Each of a drone's four arms folds by hand at its root. This part ends the arm tube and carries hinge and latch. One part must serve all four corners; 80,000 a year.

Datum: x outward along the tube's axis, x = 0 at the frame's stop face, z parallel to the hinge pin.
- Tube: carbon, 50 mm outside, 45 mm inside, starting at x = 8.
- Hinge: a 12 mm pin at x = 0, y = 49, through a frame knuckle 31 mm across. Over its bush flanges the knuckle is 71.2 mm high. The pin can span up to 95 mm.
- Latch lever: 5 mm thick, flat against y = -41.5, pivoting on an M6 shoulder screw at x = 44. Its M5 stop screw is at x = 25 and its 5 mm locking pin at x = 76.
- Folded by 115°, the flank rests on a frame stop 19 mm from the pin's axis.
- Load: 575 N of lift at x = 785.
- Cables and a hose pass through the tube's bore.

The lift makes 575 × 0.785 = 451 N m at the stop face. Fork, barrel and latch seat in one piece call for a casting: A380, then bored for the tube and milled where it fits the knuckle and latch. It is symmetrical about z = 0, so turning it over serves the other corners.

The tube is bonded 90 mm deep in a 50.2 mm bore, with M5 cross screws as a second hold. Two ears, 8.9 mm thick and 80 mm apart between centres, straddle the knuckle. If the pin took the whole moment, each would carry 5.6 kN over a net 20 by 8.9 mm, or about 32 MPa. Their loaded edge runs with a 25 mm radius into a web along the barrel, which avoids a sharp notch there. The fork's mouth flares by 10° so that it slips over the bush flanges. A flat rail along the side carries all three latch holes, and its flanks, which slope up to the flat from about 5 mm below it, lift the locking pin as the lever shuts.

The part in build123d (millimetres):

```python
"""Arm sleeve."""

import math
from functools import cache
from build123d import *

X, Y, Z = Vector(1, 0, 0), Vector(0, 1, 0), Vector(0, 0, 1)
CUT, KEEP = Mode.SUBTRACT, Mode.INTERSECT
SIDES = (1, -1)
PITCH = {3: 0.5, 4: 0.7, 5: 0.8, 6: 1, 8: 1.25, 10: 1.5}  # ISO 261 coarse
DRAFT, DIE_DRAFT = 1, 1.5


def sin(angle):
    return math.sin(math.radians(angle))


def cos(angle):
    return math.cos(math.radians(angle))


def tan(angle):
    return math.tan(math.radians(angle))


def box(x0, x1, y0, y1):
    return [(x0, y0), (x1, y0), (x1, y1), (x0, y1)]


def both(half):
    """An outline from its +x half."""
    return [*half, *[(-p[0], *p[1:]) for p in reversed(half)]]


ARM_OFFSET = 49
MEMBER_HALF = 35
KNUCKLE_HALF = MEMBER_HALF - 0.4
BUSH_FLANGE = 1
PIN_D = 12
TUBE_BORE = 45
TUBE_START = 8
SLEEVE_LENGTH, SLEEVE_D, SLEEVE_BORE, SLEEVE_DRAFT, SLEEVE_SCREW_X = 98, 60, 50.2, 0.75, 82
EAR_IN, EAR_OUT, EAR_R, EAR_FLAT, EAR_REACH = KNUCKLE_HALF + BUSH_FLANGE + 0.05, 44.5, 16, 29.5, 56
EAR_TAIL, EAR_BLEND, WEB_Y, WEB_FOOT = 68, 25, 16.5, 19  # the ear's loaded edge blends into the main web, which runs out as a gusset
WEB_SECTIONS = [(0, 8, 42), (EAR_TAIL + 1, 5.6, 41), (SLEEVE_LENGTH - 3, 4, 22)]  # place along the arm, thickness, height
LEAD_IN_X, LEAD_IN = -10, 10  # the fork's mouth flares by this angle
LATCH_X = 44
LATCH_SEAT = 41.5
SEAT_STOCK = 1.6
STOP_R = 19
PLUNGER_R = 32
PLUNGER_D = 5


def sketch(points, r=0, grow=0):
    """A polygon with corners of radius r, or of a point's third number, offset outward by grow."""
    spots = [Vector(p[0], p[1]) for p in points]
    sense = math.copysign(1, sum(a.cross(b).Z for a, b in zip(spots, spots[1:] + spots[:1])))
    corners = []
    for k, spot in enumerate(spots):
        come, go = (spot - spots[k - 1]).normalized(), (spots[(k + 1) % len(spots)] - spot).normalized()
        spot += (come + go).cross(Z) * (sense * grow / (1 + come.dot(go)))
        radius = points[k][2] if len(points[k]) > 2 else r
        if radius:
            bend = math.atan2(come.cross(go).Z, come.dot(go))
            radius = max(radius + grow * sense * math.copysign(1, bend), 0.2)
            reach = radius * math.tan(abs(bend) / 2)
            corners.append([spot - come * reach, spot + (go - come).normalized() * (math.hypot(radius, reach) - radius), spot + go * reach])
        else:
            corners.append([spot])
    edges = []
    for corner, following in zip(corners, corners[1:] + corners[:1]):
        if len(corner) == 3:
            edges.append(Edge.make_three_point_arc(*corner))
        if (following[0] - corner[-1]).length > 1e-5:
            edges.append(Edge.make_line(corner[-1], following[0]))
    return Face(Wire(edges))


def pad(points, z0, z1, draft=0, r=0, grow=0, on=Plane.XY, mode=Mode.ADD):
    """Extrudes an outline from z0 to z1; with draft it narrows on the way."""
    start = on.offset(z0) * sketch(points, r, grow)
    if not draft:
        return extrude(start, z1 - z0, dir=on.z_dir, mode=mode)
    return loft([start, on.offset(z1) * sketch(points, r, grow - abs(z1 - z0) * tan(draft))], ruled=True, mode=mode)


def turned(profile, at=(0, 0, 0), along=Z, r=0, grow=0, mode=Mode.ADD):
    """Revolves a profile of (radius, height)."""
    return revolve(Plane(at, z_dir=along) * (Plane.XZ * sketch(profile, r, grow)), Axis(at, along), mode=mode)


def peg(at, along, d, length, draft=0, mode=Mode.ADD):
    """A round boss or core pin that narrows from d."""
    return turned([(0, 0), (d / 2, 0), (d / 2 - length * tan(draft), length), (0, length)], at, along, mode=mode)


def hole(at, along, d, depth, tap=False, pitch=None, ream=False):
    """A drilled hole. A tapped one is drawn at its major diameter."""
    return {"at": Vector(at), "along": Vector(along), "d": d, "depth": depth, "pitch": (pitch or PITCH[d]) if tap else 0, "ream": ream}


def drill(holes):
    for h in holes:
        peg(h["at"] - h["along"], h["along"], h["d"], h["depth"] + 1, mode=CUT)


SLEEVE_R = TUBE_BORE / 2 + 10  # under the heads of the tube's screws
SLEEVE_HOLES = [hole((0, ARM_OFFSET, EAR_OUT), -Z, PIN_D, 2 * EAR_OUT, ream=True)]
SLEEVE_HOLES += [hole((SLEEVE_SCREW_X, 0, s * SLEEVE_R), Z * -s, 5, 9, tap=True) for s in SIDES]
LATCH_HOLES = [hole((x, -LATCH_SEAT, 0), Y, d, 18, tap=True) for x, d in ((LATCH_X, 6), (LATCH_X - STOP_R, 5))]
LATCH_HOLES += [hole((LATCH_X + PLUNGER_R, -LATCH_SEAT, 0), Y, PLUNGER_D + 0.3, 18)]


@cache
def sleeve_casting():
    with BuildPart() as ear:
        pad([(0, -19), (30, -18), (EAR_REACH, -5, 6), (EAR_REACH, 10, 4), (EAR_TAIL, WEB_Y - 3.5, 2), (EAR_TAIL, WEB_Y + 3.5, 2), (EAR_REACH - 2, 22, EAR_BLEND),
             (EAR_R * cos(62), ARM_OFFSET + EAR_R * sin(62)), (-EAR_R * cos(50), ARM_OFFSET - EAR_R * sin(50)), (0, ARM_OFFSET - EAR_R / sin(50))], 30, 50)
        peg((0, ARM_OFFSET, 30), Z, 2 * EAR_R, 20)
        low, high, lean = EAR_IN - 0.6, EAR_OUT + 0.6, 80 * tan(DRAFT)
        pad([(0, low), (80, low + lean), (80, high - lean), (0, high), (-80, high - lean), (-80, low + lean)], -70, 30, on=Plane.XZ, mode=KEEP)
        pad([(-25, EAR_OUT - 2), (17, EAR_OUT - 2), (26, EAR_OUT + 4), (-25, EAR_OUT + 4)], 0, 80, -DRAFT, on=Plane.YZ, mode=CUT)
        pad(box(-17.5, -10, 23, 39.5), 0, 34, DRAFT, on=Plane.YZ)
        loft([Plane.YZ.offset(x) * sketch(box(WEB_Y - thick / 2, WEB_Y + thick / 2, WEB_FOOT, top)) for x, thick, top in WEB_SECTIONS], ruled=True)
        pad(box(-5, 5, 26, SLEEVE_R + (SLEEVE_SCREW_X - 5) * tan(SLEEVE_DRAFT)), 0, SLEEVE_SCREW_X + 8, SLEEVE_DRAFT, 2, on=Plane.YZ)
    with BuildPart() as sleeve:
        pad([(-39, -30), (-19, 2 - EAR_OUT), (27, 2 - EAR_OUT), (27, EAR_OUT - 2), (-19, EAR_OUT - 2), (-39, 30)], 0, 5.5, DIE_DRAFT, 4, on=Plane.YZ)
        peg((0, 0, 0), X, SLEEVE_D + 12 * tan(SLEEVE_DRAFT), SLEEVE_LENGTH, SLEEVE_DRAFT)
        add([ear.part, ear.part.mirror(Plane.XY)])
        pad(box(-LATCH_SEAT + 0.3, -25, -5.25, 5.25), 0, LATCH_X + PLUNGER_R + 7, 0.5, on=Plane.YZ)
        seat = both([(7.5, -SEAT_STOCK, 1.5), (20, 5, 1.5), (17.5, 8.5, 1.5), (7.5, 2.8, 1.5)])  # the latch's seat; its flanks lift the plunger as the lever shuts
        pad([(depth - LATCH_SEAT, z, r) for z, depth, r in seat], 0, LATCH_X + PLUNGER_R + 8, SLEEVE_DRAFT, on=Plane.YZ)
        peg((SLEEVE_LENGTH, 0, 0), -X, SLEEVE_BORE - 0.5, SLEEVE_LENGTH - TUBE_START, SLEEVE_DRAFT, CUT)
        turned([(0, 0), (TUBE_BORE / 2 + 4, 0), (TUBE_BORE / 2 + 1.8, 2.5, 3), (TUBE_BORE / 2 + 1, TUBE_START), (0, TUBE_START)], along=X, mode=CUT)
    return sleeve.part


with BuildPart() as sleeve:
    add(sleeve_casting())
    r = SLEEVE_BORE / 2
    turned([(0, TUBE_START), (r, TUBE_START), (r, SLEEVE_LENGTH - 0.8), (r + 0.8, SLEEVE_LENGTH), (0, SLEEVE_LENGTH)], along=X, mode=CUT)
    for s in SIDES:
        fork = [(LEAD_IN_X - 20, EAR_IN - 16), (50, EAR_IN - 16), (50, EAR_IN), (LEAD_IN_X, EAR_IN), (LEAD_IN_X - 20, EAR_IN + 20 * tan(LEAD_IN))]
        pad([(x, s * z) for x, z in fork], -EAR_FLAT, -70, on=Plane.XZ, mode=CUT)
        pad(box(-30, 50, EAR_FLAT, 70), s * EAR_OUT, s * (EAR_OUT + 16), mode=CUT)
    pad(box(-5, SLEEVE_LENGTH, -50, -LATCH_SEAT), -12, 12, mode=CUT)
    drill(SLEEVE_HOLES + LATCH_HOLES)

result = sleeve.part
```
